- Rear half of a robot thumb's first link, between its swing joint and the next drive. Datum: swing axis; x along it, z along the thumb.
- The link holds three 2 mm pins: one on the axis, and two at 10.2 mm radius, 49° and 76° from y toward z, through which the swing gear turns it. All three also enter a plate at x -8, which is screwed on with two M1.6 at y ±6, z 13.1.
- A bearing's inner ring ends at x 8.8.
- Between x -8 and 9, keep clear within 11.3 mm of the axis, except to bear on that ring.
- Motor: 15 mm can, axis at x 0.5, rear at z 11.6. It goes in from the front with a 5 mm ribbon already fixed to its rear, on the -x side.
- The next housing meets it at z 22, with M1.6 threads at x 7.35, y ±6.85.
- Torque 0.54 N m; 10 a year.

Two jobs meet in this piece: passing 0.54 N m from the swing gear, and holding the rear of the next motor. The gear has no bearing of its own and its planets push it round evenly, so the two outer pins take the torque as a couple. They stand 2 × 10.2 × sin 13.5° = 4.76 mm apart, which makes 0.54/0.00476 = 113 N each. Their far ends sit in the plate opposite, so the fork's own arm can be 1.6 mm thick: even with a pin's whole load on it, the hole would bear only 113/(2 × 1.6) = 35 MPa. A small land on it touches only the bearing's inner ring.

The body starts at z 11.6, outside the swept circle, and ends at z 22. A 15.05 mm bore takes the motor's can, and two M2 set screws hold it. The ribbon can't pass a closed bore, so a 6 mm slot runs out to the front edge and the motor slides in with its wires attached.

Screws to the next housing have their heads sunk in the rear face.

The fork is milled from 7075-T6 in four set-ups, for strength in the thin arm, and anodised black.

CAD program (build123d, mm):

```python
"""Thumb fork. The rear half of the thumb's first link: it takes the motor's rear, and its arm holds the swing's pins."""

from collections import namedtuple
from contextlib import contextmanager
from math import acos, cos, radians, sin, tan
from build123d import *

METACARPAL = 42
PIN_BOND = 2.01
Bearing = namedtuple("Bearing", "piece d width seat lip land")
SMALL = Bearing("Bearing", 4, 1.2, 3.995, 3.4, 2.7)  # 672, static rating 40 N
LARGE = Bearing("Large bearing", 6, 2.3, 5.995, 5.4, 3.1)  # 692, static rating 98 N: on the swing axis
LEAD_IN = 0.3
LAND_H = 0.15
CLEARANCE = {1.6: 1.8, 2: 2.2, 2.5: 2.8, 6: 6.6}
CAP_BORE, CAP_DEPTH = 3.2, 1.8  # ISO 4762 M1.6
MOTOR_D = 15
MOTOR_L = 17.4
MOTOR_SEAT = 15.05
MOTOR_X = 0.5
MOTOR_FACE = -13
GRIP_ANGLE = 50
LUG_R = 10.2
LUG_PINS = (49, 76)
LEFT, RIGHT, PALM, BACK, EDGE = -7.8, 8.8, -8.5, 10, 1
SEAM = -20
FORK_X = (-9.6, 10.6)
FORK_GAP = (-8, 9)
FORK_HALF = 9
FORK_EDGE = 1.2
FORK_SCREW = 6.85
FORK_BODY = (METACARPAL + MOTOR_FACE - MOTOR_L, METACARPAL + SEAM)
FORK_WAY = 6
FORK_GRIPS, FORK_GRIP_ANGLE = (15.3, 19.5), -30  # two set screws on the motor's rear, beside the cap screw in that corner
FORK_SCREWS, FORK_PLATE_SCREWS = [(MOTOR_X + FORK_SCREW, side * FORK_SCREW) for side in (-1, 1)], [(side * 6, 13.1) for side in (-1, 1)]
X, Y, Z = Vector(1, 0, 0), Vector(0, 1, 0), Vector(0, 0, 1)
CUT, KEEP = Mode.SUBTRACT, Mode.INTERSECT


def polar(r, angle, centre=(0, 0)):
    return centre[0] + r * cos(radians(angle)), centre[1] + r * sin(radians(angle))


def outline(*corners):
    """A face through corners (u, v), or (u, v, radius) where they are rounded."""
    points, ends = [Vector(c[0], c[1]) for c in corners], []
    for k, corner in enumerate(corners):
        p = points[k]
        a, b = (points[k - 1] - p).normalized(), (points[(k + 1) % len(points)] - p).normalized()
        r, half = corner[2] if len(corner) > 2 else 0, acos(a.dot(b)) / 2
        ends.append((p + a * (r / tan(half)), p + (a + b).normalized() * (r / sin(half) - r), p + b * (r / tan(half))) if r else (p,))
    edges = []
    for end, following in zip(ends, ends[1:] + ends[:1]):
        if len(end) > 1:
            edges.append(Edge.make_three_point_arc(*end))
        if (following[0] - end[-1]).length > 1e-6:
            edges.append(Edge.make_line(end[-1], following[0]))
    face = Face(Wire(edges))
    return face if face.normal_at().Z > 0 else -face


def oblong(u, v, radius=0):
    return outline((u[0], v[0], radius), (u[1], v[0], radius), (u[1], v[1], radius), (u[0], v[1], radius))


def discs(d, *centres, mode=Mode.ADD):
    with Locations(*centres):
        Circle(d / 2, mode=mode)


@contextmanager
def along(axis, start, end, mode=Mode.ADD):
    """A sketch, extruded from start to end. Along X it is drawn in (y, z), along Y in (x, z), along Z in (x, y)."""
    low, high = sorted((start, end))
    plane = Plane.YZ.offset(low) if axis is X else Plane.XZ.offset(-high) if axis is Y else Plane.XY.offset(low)
    with BuildSketch(plane) as sketch:
        yield sketch
    extrude(sketch.sketch, high - low, dir=plane.z_dir, mode=mode)


def spot(axis, level, u, v):
    return Vector(level, u, v) if axis is X else Vector(u, level, v) if axis is Y else Vector(u, v, level)


def sink(axis, start, way, profile, centres):
    """Cuts a round hole of this (radius, depth) profile at each centre."""
    face = Plane.XZ * outline((0, 0), *profile, *([(0, profile[-1][1])] if profile[-1][0] else []))
    cutter = Solid.revolve(face, 360, Axis.Z)
    add([Plane(spot(axis, start, *c), z_dir=axis * way) * cutter for c in centres], mode=CUT)


def holes(axis, start, end, d, *centres):
    sink(axis, start, 1 if end > start else -1, [(d / 2, 0), (d / 2, abs(end - start))], centres)


def seats(axis, start, end, d, *centres, lead=LEAD_IN):
    """A bore with a lead-in, for a bearing or a motor."""
    sink(axis, start, 1 if end > start else -1, [(d / 2 + lead, 0), (d / 2, lead), (d / 2, abs(end - start))], centres)


def lands(axis, start, way, *centres, kind=SMALL):
    """Raised rings that bear on a bearing's inner ring alone."""
    with along(axis, start, start + way * LAND_H):
        discs(kind.land, *centres)


def slanted(mouth, d, depth):
    """A hole that goes in against the z of this plane."""
    add(mouth.offset(-depth) * Solid.make_cylinder(d / 2, depth + d), mode=CUT)


def grip_plane(z, angle, above):
    """Where a set screw's top lies, so far above the motor's can."""
    return Plane((*polar(MOTOR_D / 2 + above, angle, (MOTOR_X, 0)), z), x_dir=Z, z_dir=(*polar(1, angle), 0))


def grip_hole(z, angle=GRIP_ANGLE):
    slanted(grip_plane(z, angle, 4), 2, 4.3)


def section(edge=(EDGE, EDGE, 0, 0), left=LEFT, right=RIGHT, palm=PALM, back=BACK):
    """A link's section; edge: the chamfers at back left, back right, palm right and palm left."""
    a, b, c, d = edge
    corners = [(left, back - a), (left + a, back), (right - b, back), (right, back - b), (right, palm + c), (right - c, palm), (left + d, palm), (left, palm + d)]
    return outline(*dict.fromkeys(corners))


def fork_section():
    return section((FORK_EDGE,) * 4, *FORK_X, -FORK_HALF, FORK_HALF)


def fork_blank(start, end):
    """The thumb's first link between these two x."""
    with along(X, start, end):
        add(outline((-FORK_HALF, FORK_BODY[1]), (-FORK_HALF, -4.5, 1), (1, -8.4, 5), (FORK_HALF, -4, 6), (FORK_HALF, FORK_BODY[1])))
    with along(Z, -12, FORK_BODY[1], KEEP):
        add(fork_section())


def fork_pins():
    return [(0, 0), *[polar(LUG_R, a) for a in LUG_PINS]]


start, end = FORK_BODY
with BuildPart() as fork:
    fork_blank(FORK_GAP[0], FORK_X[1])
    with along(X, *FORK_GAP, CUT):
        add(oblong((-12, 12), (-12, start)))
    lands(X, FORK_GAP[1], -1, (0, 0), kind=LARGE)
    seats(Z, end, start, MOTOR_SEAT, (MOTOR_X, 0))
    holes(X, FORK_X[1], 0, PIN_BOND, *fork_pins())
    with along(X, FORK_GAP[0], 0, CUT):  # open to the mouth, so that the motor slides in with its ribbon
        add(oblong((-FORK_WAY / 2, FORK_WAY / 2), (start + 1, end + 4), 1.6))
    holes(X, FORK_GAP[0], 0, 1.6, *FORK_PLATE_SCREWS)
    holes(Z, start, end, CLEARANCE[1.6], *FORK_SCREWS)
    holes(Z, start, start + CAP_DEPTH, CAP_BORE, *FORK_SCREWS)
    for z in FORK_GRIPS:
        grip_hole(z, FORK_GRIP_ANGLE)

result = fork.part
```
